Inside a robot joint this part holds the motor's stator and front shaft bearing, and centres both on the gear.

Datum: the gear's rear face z = 0, with z toward the motor.

- Gear ring: 178 mm across, with a 153.95 mm pilot standing 1.5 mm proud.
- Housing: 180 mm bore up to a shoulder at z = 10, then a 154 mm bore.
- 24 M6 bolts, 14 kN each, pass through on a 167 mm circle. The gear's 1,800 N m goes to the housing through this joint.
- Gear ring and housing shoulder each have a 4.2 mm hole for a 4 mm dowel, on the same circle, midway between two bolts.
- Stator: 136 mm, core from z = 23 to 91. Windings stand 8 mm out at each end, between 97 and 130 mm diameter. The air gap to the rotor is 0.5 mm.
- Bearing 35 × 55 × 10 at z = 11; grease seal 50 × 7 at z = 2.
- Rear plate, with the shaft's other bearing: seats at z = 104, four M4 screws on a 144 mm circle. Its 135.95 mm pilot reaches 3 mm into the stator's bore and centres it.
- The stator's heat must reach the housing.
- 800 a year.

A 0.5 mm air gap decides how this is made. Housing register, stator bore and bearing seat are turned in one chucking, so they share one axis. I use 6061 bar, which also carries the stator's heat to the housing.

The 10 mm flange fills the space between gear and shoulder. Clamped by 24 bolts it holds 24 × 14,000 × 0.12 × 0.0835 = 3,370 N m by friction, against 1,800. A 4 mm dowel in it lines up the gear during assembly.

The front winding would touch a flat floor, since the bearing reaches z = 21 and the winding starts at 15. A trough 20 mm wide and 8 mm deep round the bearing's boss takes it, with 2 mm to spare below. It leaves 11 mm of floor and 19 mm of boss round the bearing. The trough is milled before the piece is turned round, while the vice can grip the raw end.

The barrel is 152 mm outside with an 8 mm wall, which takes the four M4 threads.

The part in FreeCAD (millimetres):

```python
"""Large motor carrier. Here z = 0 is the joint's output face; the gear's rear face, the brief's datum, lies at z = 111."""

import math

import FreeCAD as App
import Part
from FreeCAD import Vector

PITCH = {3: 0.5, 4: 0.7, 5: 0.8, 6: 1, 8: 1.25, 10: 1.5, 12: 1.75, 14: 2, 20: 2.5}
CLEARANCE = {3: 3.4, 4: 4.5, 5: 5.5, 6: 6.6, 8: 9, 10: 11, 12: 13.5, 14: 15.5, 20: 22}
TAP_DRILL = {3: 2.5, 4: 3.3, 5: 4.2, 6: 5, 8: 6.8, 10: 8.5, 12: 10.2, 20: 17.5}
PLAY = 0.05
TIGHT = 0.03
BEARING_SEAT = 0.02
EDGE = 0.5  # lead-in on every turned edge
STACK_DOWEL = 4

# What sits on the rotor shaft
bearing = (35, 55, 10)  # bore, outside, width
seal = (50, 7)  # outside, width
screw = 4

# The joint; z runs from the output face to the cap
seat = 180
neck = 154
bolts = (6, 130, 24, 167)  # thread, length, count, circle
race = (8, 28, 144, 5.6, 12)  # two-row angular contact roller bearing: its z, width, track diameter, half a roller's diagonal, pitch of the rows
gear = (75, 25, 147, 96, 18)  # strain wave set: length, ring width, cup diameter, boss diameter, boss height
sleeve_bore = 154
carrier_t = 10
stator = (136, 68, 8, 92)  # outside, core length, winding head, rotor diameter
trough = 20  # width of the groove round the carrier's bearing boss, in which the front winding head lies

race_top = race[0] + race[1]
gear_top = race_top + gear[0]
shoulder = gear_top + carrier_t
barrel = neck - 2
seal_z = gear_top + 2
bearing_z = seal_z + seal[1] + 2
bearing_top = bearing_z + bearing[2]
core_z = bearing_top + 2
trough_z = core_z - stator[2] - 2
trough_d = stator[0] - 3
core_top = core_z + stator[1]
plate_z = core_top + stator[2] + 2
barrel_top = plate_z + 3
lip = seal[0] - 4  # bore of the shoulder on which the outer ring of the shaft bearing stops


def circle(pcd, count, z, start=0):
    angles = [math.radians(start + 360 * k / count) for k in range(count)]
    return [Vector(pcd / 2 * math.cos(a), pcd / 2 * math.sin(a), z) for a in angles]


def steps(*rows):
    """(diameter, z) points of cylinders in a row: each is (diameter, from, to)."""
    return [(d, z) for d, *ends in rows for z in ends]


def broken(profile, edge=EDGE):
    """The profile, which runs up the outside and down the bore, with a chamfer on each square outside corner."""
    points, out = [Vector(d / 2, z, 0) for d, z in profile], []
    for a, b, c in zip(points[-1:] + points, points, points[1:] + points[:1]):
        u, v = (b - a).normalize(), (c - b).normalize()
        size = min(edge, 0.3 * (b - a).Length, 0.3 * (c - b).Length)
        out += [b - u * size, b + v * size] if u.cross(v).z > 0.9 and b.x else [b]
    return [(round(2 * p.x, 3), round(p.y, 3)) for p in out]


def turned(profile):
    """Half a section on XZ from (diameter, z) points, revolved about Z."""
    points = [Vector(d / 2, 0, z) for d, z in profile]
    face = Part.Face(Part.makePolygon(points + points[:1]))
    return face.revolve(Vector(0, 0, 0), Vector(0, 0, 1), 360)


def through(spots, d):
    """Holes up through the carrier's flange."""
    return [Part.makeCylinder(d / 2, carrier_t + 2, spot - Vector(0, 0, 1)) for spot in spots]


def tapped(spots, m, thread):
    d, depth = TAP_DRILL[m], thread + 2 * PITCH[m] + 0.3 * m
    cutter = turned([(0, 1), (m, 1), (m, -thread), (d, -thread), (d, 0.3 * d - depth), (0, -depth)])
    return [cutter.translated(spot) for spot in spots]


carrier_profile = broken(steps(
    (seat - 2, gear_top, shoulder),
    (neck - PLAY, shoulder, shoulder + 6),
    (barrel, shoulder + 6, barrel_top),
    (stator[0], barrel_top, core_z),
    (trough_d, core_z, bearing_top),
    (bearing[1] + BEARING_SEAT, bearing_top, bearing_z),
    (lip, bearing_z, bearing_z - 2),
    (seal[0], bearing_z - 2, seal_z),
    (sleeve_bore, seal_z, gear_top),
))

# The trough lies in the corner below the stator's seat; its edges stay sharp
corner = carrier_profile.index((trough_d, bearing_top))
carrier_profile[corner:corner + 1] = steps(
    (trough_d, trough_z),
    (trough_d - 2 * trough, trough_z, bearing_top),
)

carrier_holes = (
    through(circle(bolts[3], bolts[2], gear_top, 180 / bolts[2]), CLEARANCE[bolts[0]])
    + tapped(circle((barrel + stator[0]) / 2, 4, barrel_top, 45), screw, 3 * screw)
    + through([Vector(bolts[3] / 2, 0, gear_top)], STACK_DOWEL - TIGHT)
)

carrier = turned(carrier_profile).cut(carrier_holes)

result = carrier
Part.show(result)
```
